Design the spring that pushes the right half of a robot vacuum's bumper forward again after a bump.

It mounts on a flat boss top, 34 mm above the floor, 57 mm right of the robot's centre and 127 mm ahead of it. The boss takes a 2.9 mm screw. A 2 mm peg stands 5.2 mm from the screw, mostly rearward and 24 degrees toward the robot's middle. The bumper's inner wall is upright, at radius 157.5 mm about the robot's centre, and reaches from 25 to 70 mm above the floor. It moves straight back by 4 mm and can also swing 0.75 degrees each way.

At rest the spring should just touch the wall, outboard of the boss. At full travel it may push with 1.5 N at most. It works in household dust and damp, many times on every run. We need 100,000 a year.

A soft push over 4 mm calls for a long, thin leaf. I use 301 stainless spring strip, 0.4 mm thick and 8 mm high, which needs no coating against damp. It is blanked and formed on a multi-slide press.

The free length from foot to contact is about 46 mm. With I = 8 × 0.4³ / 12 = 0.043 mm⁴, the rate is 3 × 190,000 × 0.043 / 46³ = 0.25 N/mm. The slanting wall bends the leaf about 3.3 mm, so it pushes with roughly 0.8 N. The bending stress is 0.8 × 46 / 0.213 = 170 MPa, low for this strip, which suits many cycles.

The foot is bent flat from the leaf's lower edge. It has one hole for the screw and one for the peg, which stops it from turning. The last 5 mm bend away from the wall by 40 degrees, so a round back slides on the bumper and not a cut edge. All bends have a 2 mm inside radius, five times the thickness.

The straight run between the leaf's two upright bends is 35.4 mm long, so that the round back just touches the wall. At 34.8 mm it would stop 0.23 mm short, which would leave the bumper about 0.3 mm of free play at rest.

The part in CadQuery (millimetres):

```python
"""Right leaf spring, mirrored from the left one.
The origin is the screw's axis at the boss top, not the robot's centre; z is up, the peg lies on +y, and the leaf runs toward -x.
These axes are turned 24 degrees from the robot's. LEAF_ROOT is the left boss, seen from the robot's centre: +x is left, -y is ahead."""

from math import atan2, cos, degrees, dist, hypot, radians, sin
import cadquery as cq

BIG = 2.9  # thread-forming screws
CLEAR = {BIG: 3.3}
BUMPER_IN = 157.5
LEAF_ROOT = (57.0, -127.0)
LEAF_HEADING = 24.0
LEAF_T, LEAF_H, LEAF_FOOT, LEAF_STANDOFF = 0.4, 8.0, 8.0, 6.0
LEAF_KEY, LEAF_KEY_D, LEAF_HEEL = 5.2, 2.0, 7.8  # a peg keeps the foot from turning about its screw
LEAF_KINK, LEAF_TIP, LEAF_BEND_R = (9.0, -7.0), (5.0, 40.0), 2.0  # (length, angle)


def polar(r, angle, about=(0, 0)):
    return (about[0] + r * cos(radians(angle)), about[1] + r * sin(radians(angle)))


def heading(a, b):
    return degrees(atan2(b[1] - a[1], b[0] - a[0]))


def turned(p, angle, about=(0, 0)):
    return polar(dist(p, about), heading(about, p) + angle, about)


def strip_section(plane, start, way, moves, t):
    """The side view of a bent strip, t thick to the left of a line that leaves start at the angle way.
    moves: lengths, and bends as (angle, inside radius)."""

    def across(p, a):
        return polar(t, a + 90, p)

    outline, left, at = plane.moveTo(*start), [], start
    for move in moves:
        if isinstance(move, tuple):
            angle, r = move
            side = 90 if angle > 0 else -90
            centre = polar(r + t * (angle > 0), way + side, at)
            middle, end = turned(at, angle / 2, centre), turned(at, angle, centre)
            outline = outline.threePointArc(middle, end)
            left.append((across(middle, way + angle / 2), across(at, way)))
            at, way = end, way + angle
        else:
            end = polar(move, way, at)
            outline = outline.lineTo(*end)
            left.append((across(at, way),))
            at = end
    outline = outline.lineTo(*across(at, way))
    for points in reversed(left):
        outline = outline.threePointArc(*points) if len(points) == 2 else outline.lineTo(*points[0])
    return outline.close()


def leaf_moves():
    """From the root to the tip, whose round back just touches the bumper's wall."""
    start = (-LEAF_FOOT / 2, -LEAF_STANDOFF)

    def world(p):
        return polar(hypot(*p), heading((0, 0), p) + LEAF_HEADING, LEAF_ROOT)

    kink, length = polar(LEAF_FOOT + LEAF_KINK[0], 0, start), 30.0
    while hypot(*world(polar(length + 1.6, LEAF_KINK[1], kink))) < BUMPER_IN + 0.36:  # the round back reaches 0.36 less far out than this point
        length += 0.1
    return start, [LEAF_FOOT + LEAF_KINK[0], (LEAF_KINK[1], LEAF_BEND_R), round(length, 1), (LEAF_TIP[1], LEAF_BEND_R), LEAF_TIP[0]]


LEAF_NECK = 0.6
LEAF_RISE = LEAF_BEND_R + LEAF_T + LEAF_NECK


def make_leaf_spring_left():
    start, moves = leaf_moves()
    leaf = strip_section(cq.Workplane("XY").workplane(offset=LEAF_RISE), start, 0, moves, LEAF_T).extrude(LEAF_H)
    foot_moves = [LEAF_NECK, (90, LEAF_BEND_R), LEAF_STANDOFF + LEAF_HEEL - LEAF_BEND_R - LEAF_T]
    foot = strip_section(cq.Workplane("YZ"), (-LEAF_STANDOFF, LEAF_RISE), -90, foot_moves, LEAF_T).extrude(LEAF_FOOT / 2, both=True)
    screw_hole = cq.Workplane("XY").circle(CLEAR[BIG] / 2).extrude(1, both=True)
    peg_hole = cq.Workplane("XY").center(0, LEAF_KEY).circle((LEAF_KEY_D + 0.1) / 2).extrude(1, both=True)
    return leaf.union(foot).cut(screw_hole).cut(peg_hole)


result = make_leaf_spring_left().mirror("YZ")
```
